This plate holds the thrust bearings of a ball screw slide. Heights are from the screw's axis, depths from the plate's inner face.

- Bearings: a pair 40 outside and 24 long together, starting 7.5 deep, with 2,300 N either way. A 30 x 4 shaft seal lies on their inner side.
- Bed: its top is 30 below the axis. M8 slot nuts wait at x = ±67.5 and 6 mm dowel holes at x = ±45, all 12.5 deep.
- Inner side: a bracket with a tenon 69.9 x 39.6, 3 long, and four M6 screws on 50 x 22.
- Outer side: a bearing cover with four M5 screws on 40 x 35, and a motor bell with four M6 on 70 x 44.
- Carriage: its table, 21 to 41 above the axis, stops against the inner face with up to 3,000 N. Stay below the table's top.

Thirty a year.

The plate is milled from 6061-T6 flat bar, 180 x 60 x 25, and anodised with the fits masked. Its top stands 30 above the axis, so the table meets it over 8 mm of height, between the chamfers.

The bearing seat, 40 H7, is bored 17.5 deep from outside. It leaves a 4.5 mm lip with a 30 mm hole: the lip is the bearings' shoulder, and the hole is the seal's seat. Both are bored in line. The last 6.5 mm of the pair stands proud for the cover to clamp.

A pocket 70 x 40, 3 deep, takes the bracket's tenon. Slots 5 wide run past its corners, since a cutter can't leave them square. Between the bearing seat and the bracket's M6 threads, 4.3 mm of metal remains.

Two dowels pressed into the sole carry thrust to the bed. Two M8 screws pass down through the plate, with heads sunk 11.

CAD program (build123d, mm):

```python
"""Drive plate, drawn about the screw's axis: y is up, and depths run from the inner face at z = 0 toward -z."""

import math
from build123d import *

EDGE = 0.5  # chamfer on plates and at the mouths of holes
DRILL_POINT = 140
PITCH = {2.5: 0.45, 4: 0.7, 5: 0.8, 6: 1, 8: 1.25}  # ISO 261 coarse threads
CLEARANCE = {5: 5.5, 6: 6.6, 8: 9}  # ISO 273 medium
DOWEL_DEPTH = 11
DOWEL_TIGHT = 5.98
DOWEL_DRILL = 5.8
GRID = 45
BASE_W = 4 * GRID
BASE_L = 915
RAIL_X = 1.5 * GRID
PLATE_H, PLATE_T, PLATE_INSET = 60, 25, 1
PLATE_Y = BASE_L / 2 - PLATE_INSET - PLATE_T  # the inner face, from the middle of the bed's length
SINK_D, PLATE_SINK = 15, 11  # counterbores for M8
OPENING_D = 30
POCKET_W, POCKET_H = 70, 40  # takes the bracket's tenon
POCKET_DEPTH = 3
RELIEF_D, RELIEF_OUT = 5, 4  # they clear the pocket's corners
DRIVE_LIP = 4.5  # shoulder of the fixed bearings and seat of the inner seal
DRIVE_SEAT = PLATE_T - POCKET_DEPTH - DRIVE_LIP
MOTOR_PITCH, MOTOR_THREAD = (70, 44), 12  # four M6 for the customer's motor bell
FLANGE_PITCH = (50, 22)
FLANGE_THREAD = 16
FIXED_D = 40
COVER_PITCH, COVER_THREAD = (40, 35), 14
SIDES = (-1, 1)


def corners(pitch, about=(0, 0)):
    return [(about[0] + i * pitch[0] / 2, about[1] + j * pitch[1] / 2) for i, j in ((-1, -1), (1, -1), (1, 1), (-1, 1))]


FLANGE_HOLES = corners(FLANGE_PITCH)
MOTOR_HOLES = corners(MOTOR_PITCH)
COVER_HOLES = corners(COVER_PITCH)
BASE_DOWELS = [(side * GRID, PLATE_Y + PLATE_T / 2) for side in SIDES]


def turned(*outline):
    """The solid that an outline of (radius, z) sweeps about z."""
    with BuildPart() as body:
        with BuildSketch(Plane.XZ):
            with BuildLine():
                Polyline(*outline, close=True)
            make_face()
        revolve(axis=Axis.Z)
    return body.part


def stepped_hole(*steps, lead_in=EDGE, point=False):
    """A hole down from z = 0 in steps of (diameter, depth), with a chamfered mouth."""
    mouth = steps[0][0] / 2
    outline, top = [(0, 0), (mouth + lead_in, 0)] if lead_in else [(0, 0)], lead_in
    for diameter, depth in steps:
        outline += [(diameter / 2, -top), (diameter / 2, -depth)]
        top = depth
    cone = steps[-1][0] / 2 / math.tan(math.radians(DRILL_POINT / 2)) if point else 0
    return turned(*outline, (0, -top - cone))


def tap_drill(size, depth):
    """Diameter and depth of the core hole under a thread."""
    return round(size - PITCH[size], 1), depth + 3 * PITCH[size]


def tapped_hole(size, depth):
    return stepped_hole((size, depth), tap_drill(size, depth), lead_in=0, point=True)


def dowel_hole(diameter=DOWEL_TIGHT, depth=DOWEL_DEPTH):
    return stepped_hole((diameter, depth), (DOWEL_DRILL, depth + 1), point=True)


def plate_outline(width, height):
    with BuildSketch() as outline:
        Rectangle(width, height)
        chamfer(outline.vertices(), EDGE)
    return outline.sketch


def slab(outline, thickness):
    """A plate from z = 0 with all its edges chamfered."""
    with BuildPart() as plate:
        extrude(outline, amount=thickness, dir=(0, 0, 1))
        levels = plate.edges().group_by(Axis.Z)
        chamfer(levels[0] + levels[-1], EDGE)
    return plate.part


def from_above(x, y, z):
    """Place of a hole or screw that enters a piece on the screw's axis from above."""
    return Location((x, y, z), (-90, 0, 0))


def from_below(x, y, z):
    return Location((x, y, z), (90, 0, 0))


def from_behind(x, y, z):
    """Place of a hole or screw that enters along +z."""
    return Location((x, y, z), (180, 0, 0))


def flange_pocket():
    with BuildSketch() as pocket:
        Rectangle(POCKET_W, POCKET_H)
        with GridLocations(0, POCKET_H - RELIEF_D, 1, 2):
            SlotOverall(POCKET_W + 2 * RELIEF_OUT, RELIEF_D)
    return pocket.sketch


def end_plate():
    """The plate with its pocket, the bracket's threads and the two M8 holes. The inner face lies on z = 0."""
    with BuildPart() as plate:
        add(slab(plate_outline(BASE_W, PLATE_H), -PLATE_T))
        extrude(flange_pocket(), amount=-POCKET_DEPTH, mode=Mode.SUBTRACT)
        with Locations(*[(x, y, -POCKET_DEPTH) for x, y in FLANGE_HOLES]):
            add(tapped_hole(6, FLANGE_THREAD), mode=Mode.SUBTRACT)
        with Locations(*[from_above(side * RAIL_X, PLATE_H / 2, -PLATE_T / 2) for side in SIDES]):
            add(stepped_hole((SINK_D, PLATE_SINK), (CLEARANCE[8], PLATE_H)), mode=Mode.SUBTRACT)
    return plate.part


with BuildPart() as plate:
    add(end_plate())
    with Locations((0, 0, -POCKET_DEPTH)):  # H8 seat of the inner seal
        add(stepped_hole((OPENING_D, PLATE_T)), mode=Mode.SUBTRACT)
    with Locations(from_behind(0, 0, -PLATE_T)):  # H7 seat of the 7203 pair
        add(stepped_hole((FIXED_D, DRIVE_SEAT)), mode=Mode.SUBTRACT)
    with Locations(*[from_behind(x, y, -PLATE_T) for x, y in COVER_HOLES]):
        add(tapped_hole(5, COVER_THREAD), mode=Mode.SUBTRACT)
    with Locations(*[from_behind(x, y, -PLATE_T) for x, y in MOTOR_HOLES]):
        add(tapped_hole(6, MOTOR_THREAD), mode=Mode.SUBTRACT)
    with Locations(*[from_below(x, -PLATE_H / 2, -PLATE_T / 2) for x, _ in BASE_DOWELS]):
        add(dowel_hole(), mode=Mode.SUBTRACT)

result = plate.part
```
